A sprung bolt holds each hatch of a survey drone shut. This part goes under the hatch and keeps bolt and spring in place. The datum is the centre of the bolt's knob when shut; x points the way the bolt shoots, and z = 0 is the hatch face that it slides on.

- Bolt: 7 mm wide, reaching down to z −4.35, tail at x −8. It draws back 10 mm and shoots out at the front.
- Spring: 4 mm outside, axis at z −2.4, 22 mm long when shut, pushing on the bolt's tail. It gives about 1.4 N shut and 4.8 N open.
- The hatch offers a pocket 10.6 mm wide, closed at x −31.7 and open in front, between cheeks 4 mm deep.
- Air load on the bolt: about 2 N, downward.
- Inside the fuselage, up to 60 °C.
- 50 a year.

Two widths of channel in one block do the whole job. The bolt's channel is 7.6 mm wide, 0.3 mm free on each side, and runs back to x −19, which is 1 mm more than the bolt's travel. Behind it the channel narrows to 4.6 mm, which guides nearly all of the spring when it is pressed hardest, and ends at x −30 against a 1.6 mm wall.

Both channels are 4.7 mm deep. The hatch forms the roof, so the part prints open side up without supports. PETG is enough for these few newtons and stands the heat.

The block is 39.6 × 10.4 × 6 mm, which leaves 0.1 mm for glue at each cheek. The floor is 1.3 mm thick and the sides are 1.4 mm beside the bolt. Glue over 4 mm of height along both sides gives about 317 mm² in shear, ample for the bolt's load.

CAD program (FreeCAD, mm):

```python
"""Latch housing. ."""

import FreeCAD as App
import Part
from FreeCAD import Vector

PLAY = 0.3  # between printed pieces that slide
LATCH_TRAVEL = 10
BOLT = (19.5, 7, 4.2)
BOLT_TAIL = -8
SPRING_D = 4
SPRING_L = 22
HOUSING = (BOLT_TAIL - SPRING_L - 1.6, 8, 10.4, 6)  # from, to, wide, deep


def block(x, y, z):
    """The room between limits along the three axes."""
    return Part.makeBox(*(abs(b - a) for a, b in (x, y, z)), Vector(min(x), min(y), min(z)))


def about(middle, size):
    return middle - size / 2, middle + size / 2


start, end, wide, deep = HOUSING
floor = -BOLT[2] - 0.5
part = block((start, end), about(0, wide), (-deep, 0))
part = part.cut(block((BOLT_TAIL - LATCH_TRAVEL - 1, end), about(0, BOLT[1] + 2 * PLAY), (floor, 0)))
part = part.cut(block((BOLT_TAIL - SPRING_L, end), about(0, SPRING_D + 0.6), (floor, 0)))

result = part.removeSplitter()
Part.show(result)
```
